A drip tray under a disinfectant tank needs an outlet, 200 a year. Take the upper face of the tray's floor and the axis of its 18 mm hole as datum.

The floor is 2 mm thick. Mat, shelf and cover below it reach down to 12.5 mm under the datum, with holes of at least 24 mm. The tank's flank stands 16 mm from the axis on one side.

Two hoses join here. From above comes a silicone hose of 8 mm bore that brings what people spill while filling. Below, an EPDM hose of 16 mm bore leads to the floor.

If a pump hose slips off, 2.5 litres a minute run into the tray and must get away. A leak probe on the tray's floor must then get wet, but it must stay dry after a careless fill.

Two flows have to share one drain without meeting in the tray. So the spill hose pushes onto a 9 mm barb on top and empties straight down a 13.5 mm bore, and the probe sees none of it.

Tray water enters through two side windows, 12 mm wide and 11 mm high. Their sills stand 3 mm above the floor, which keeps a film in the tray for the probe. At 2.5 L/min the water stands about 10 mm over the sill by the weir rule, so it still passes the windows.

A 28 mm flange gives the bond to the tray its area and clears the tank by 2 mm. Below it a 17 mm spigot runs down 34 mm. That passes mat, shelf and cover and leaves over 20 mm for the 16 mm hose, which stretches by a millimetre to grip.

Barb, windows and spigot in one piece would need a mould with cores, so I print it in PA12.

CAD program (build123d, mm):

```python
"""Tray outlet. Bonded into the drip tray. The spill hose empties straight down its bore, so a careless fill leaves the leak probe dry."""

import math
from build123d import *

LEAD_IN = 0.5  # chamfer of bores, seats and spigots
UP = (Align.CENTER, Align.CENTER, Align.MIN)
BARB_D = 9
HOSE_ON = 14
GULLY_D = 17
GULLY_BORE = 13.5
GULLY_L = 34
GULLY_SILL = (28, 3)
GULLY_H = 16


def outline(corners, inset=0):
    """A face from corners (x, y) or (x, y, radius); counter-clockwise ones may be moved inward by inset."""
    spots = [Vector(*corner[:2]) for corner in corners]
    moved, radii = [], []
    for k, corner in enumerate(corners):
        come, go = (spots[k] - spots[k - 1]).normalized(), (spots[(k + 1) % len(spots)] - spots[k]).normalized()
        moved.append(spots[k] + Vector(-come.Y - go.Y, come.X + go.X) * (inset / (1 + come.dot(go))))
        radii.append(corner[2] - math.copysign(1, come.cross(go).Z) * inset if len(corner) > 2 else 0)
    face = Face(Wire.make_polygon(moved))
    for spot, radius in zip(moved, radii):
        if radius > 0:
            face = face.fillet_2d(radius, [face.vertices().sort_by_distance(spot)[0]])
    return face


def profile(*corners):
    """A half section (radius, height) to revolve about z."""
    return Plane.XZ * outline(corners)


r, bore, barb, (sill_d, sill_h) = GULLY_D / 2, GULLY_BORE / 2, BARB_D / 2, GULLY_SILL
top = GULLY_H + HOSE_ON + 1
with BuildPart() as part:
    revolve(profile((bore, -GULLY_L), (r - LEAD_IN, -GULLY_L), (r, 2 - GULLY_L), (r, 0), (sill_d / 2, 0), (sill_d / 2, sill_h), (r + 2, sill_h), (r + 2, GULLY_H),
                    (barb, GULLY_H), (barb, top), (3, top), (3, GULLY_H - 2), (bore, GULLY_H - 2)), Axis.Z)
    with Locations((0, 0, sill_h)):  # two windows
        Box(12, sill_d, GULLY_H - 2 - sill_h, align=UP, mode=Mode.SUBTRACT)

result = part.part
```
